- Front panel of a service robot's bonded base, between a round drum and the waist. It also frames the foot of a lift-off hatch.
- Datum: robot's axis at floor level; front is −y, up is z, in mm.
- Given outer surface on the centreline (y, z): (−270, 276), (−255, 327), (−241, 335), (−192, 368), (−143, 410), (−113, 459).
- Bonded to the drum below at z 283 and to side panels at x ±158. Waist panels begin above it at z 442, outward from x ±106.
- Hatch: 210 wide. Its lower edge is an arc from (−138, 406) at the corners to (−174, 383) in the middle. Seams beside it are about 1 mm.
- Fingertips must get under the hatch's lower edge to pull it off.
- Indoor use; the face stays unpainted, in the material's natural colour.
- Ten a year, with shape changes between orders.

With ten a year and a changing shape, a mould makes no sense, so this panel is milled from ABS slab, which also bonds and can stay bare indoors. The wall is 4 mm, with plain butt edges and 0.15 mm for glue.

The scoop faces forward and up, so the block is cut along a line leaning 45 degrees. The hatch opening is cut along the same line, and its walls stand parallel to the tool.

The opening is 212.4 mm wide, which leaves 1.2 mm each side of the hatch. Its lower edge is an arc too, but set lower than the hatch's. Seen along the 45-degree line, the slot between them is 13 mm in the middle and 11 mm at the ends, enough for fingertips. The lower corners have a 12 mm radius. On the centreline the panel still stands from 283 to 374 mm, and an arm about 52 mm wide runs up each side to the waist.

The part in CadQuery (millimetres):

```python
"""Apron. The scooped front of the base, with the foot of the hatch's opening."""

import math
import cadquery as cq

WALL, GLUE, SEAM = 4, 0.15, 1.2
BODY_Y = 15
BODY_ROWS = [
    (270, -270, 270, 2, 0, 245), (270, -270, 270, 2, 0, (276, 300)), (265, -269, 265, 2, 0, (292, 360)), (256, -267, 256, 2, 0, (306, 415)),
    (248, -263, 247, 2, 0, (318, 446)), (239, -255, 238, 2, 0, (327, 459)), (227, -241, 225, 2.02, 1, (335, 469)), (200, -192, 190, 2.2, 5, (368, 493)),
    (179, -143, 158, 2.6, 11, (410, 518)), (171, -113, 142, 3, 14, (459, 545)), (169, -104, 138, 3.2, BODY_Y, (520, 575)),
    (169, -104, 138, 3.2, BODY_Y, 615), (169, -104, 138, 3.2, BODY_Y, 770)]
DRUM_TOP = 283
WAIST_SEAM = 442
HAUNCH_X = 158
HATCH_X = 105
APRON_LEAN = 45
SLOT_CORNER, SLOT_FOOT = (-146, 398), (-184, 374)  # the finger slot under the hatch
FAR = 2000


def blend(rows, step):
    """Rows at even steps, on curves that pass through the given ones and never overshoot them."""
    flat = [(*r[:5], *(r[5] if isinstance(r[5], tuple) else (r[5], r[5]))) for r in rows]
    runs = [(math.hypot(b[1] - a[1], b[5] - a[5]) * 2 + math.hypot(b[0] - a[0], b[6] - a[6])) / 3 for a, b in zip(flat, flat[1:])]
    rates = [[(v - u) / h for u, v in zip(a, b)] for a, b, h in zip(flat, flat[1:], runs)]
    mean = lambda p, q, h, k: math.copysign(min(abs(p * k + q * h) / (h + k), 3 * abs(p), 3 * abs(q)), p) if p * q > 0 else 0
    slopes = [rates[0], *([mean(p, q, h, k) for p, q in zip(a, b)] for a, b, h, k in zip(rates, rates[1:], runs, runs[1:])), rates[-1]]
    out, count = [], round(sum(runs) / step)
    for i in range(count + 1):
        s, k = i * sum(runs) / count, 0
        while k < len(runs) - 1 and s > runs[k]:
            s, k = s - runs[k], k + 1
        t, h = s / runs[k], runs[k]
        out.append([(1 + 2 * t) * (1 - t) ** 2 * a + t * (1 - t) ** 2 * h * p + t * t * (3 - 2 * t) * b + t * t * (t - 1) * h * q
                    for a, b, p, q in zip(flat[k], flat[k + 1], slopes[k], slopes[k + 1])])
    return out


def ring(row, count):
    """Points round one row, from the middle of the back."""
    half, front, back, fullness, widest, z_front, z_back = row
    points = []
    for k in range(count):
        s, c = math.sin(2 * math.pi * k / count), math.cos(2 * math.pi * k / count)
        r = (abs(s) ** fullness + abs(c) ** fullness) ** (-1 / fullness)
        y = widest + c * r * (back - widest if c > 0 else widest - front)
        points.append(cq.Vector(half * s * r, y, z_back + (z_front - z_back) * ((back - y) / (back - front)) ** 2))
    return points


def lofted(rows, depth, step, count):
    """The solid inside the rows, or the room that lies depth under its surface."""
    grid = [ring(row, count) for row in blend(rows, step)]
    last = len(grid) - 1
    inward = lambda i, k: (grid[i][(k + 1) % count] - grid[i][k - 1]).cross(grid[min(i + 1, last)][k] - grid[max(i - 1, 0)][k]).normalized()
    grid = [[p + inward(i, k) * depth for k, p in enumerate(points)] for i, points in enumerate(grid)]
    for i in (0, last):
        level = sum(p.z for p in grid[i]) / count
        grid[i] = [cq.Vector(p.x, p.y, level) for p in grid[i]]
    wires = [cq.Wire.assembleEdges([cq.Edge.makeSpline(points, periodic=True, parameters=list(range(count + 1)))]) for points in grid]
    return cq.Workplane(obj=cq.Solid.makeLoft(wires))


def body_skin(depth=0.0):
    return lofted(BODY_ROWS, depth, 9, 48)


def room(x=(-FAR, FAR), y=(-FAR, FAR), z=(-FAR, FAR), gap=0.0):
    """The box between those planes, less half the gap on every side."""
    size = [b - a - gap for a, b in (x, y, z)]
    return cq.Workplane("XY").box(*size, centered=False).translate(tuple(a + gap / 2 for a, b in (x, y, z)))


def block(skin, **planes):
    """The part of a shell's wall that lies between glue lines."""
    return skin().intersect(room(gap=GLUE, **planes)).cut(skin(WALL))


def leaning(angle):
    """The plane that looks forward and up by that angle; its x is the robot's."""
    return cq.Plane(origin=(0, 0, 0), xDir=(1, 0, 0), normal=(0, -math.cos(math.radians(angle)), math.sin(math.radians(angle))))


def seen(plane, x, y, z):
    spot = plane.toLocalCoords(cq.Vector(x, y, z))
    return spot.x, spot.y


view, half = leaning(APRON_LEAN), HATCH_X + SEAM
corner, foot = seen(view, half, *SLOT_CORNER), seen(view, 0, *SLOT_FOOT)
opening = (
    cq.Sketch()
    .arc((-half, corner[1]), foot, corner)
    .segment((half, FAR))
    .segment((-half, FAR))
    .close()
    .assemble()
    .vertices("<Y")
    .fillet(12)
    .reset()
)
apron = block(body_skin, x=(-HAUNCH_X, HAUNCH_X), y=(-FAR, 0), z=(DRUM_TOP, WAIST_SEAM))
apron = apron.cut(cq.Workplane(view).placeSketch(opening).extrude(FAR))

result = apron
```
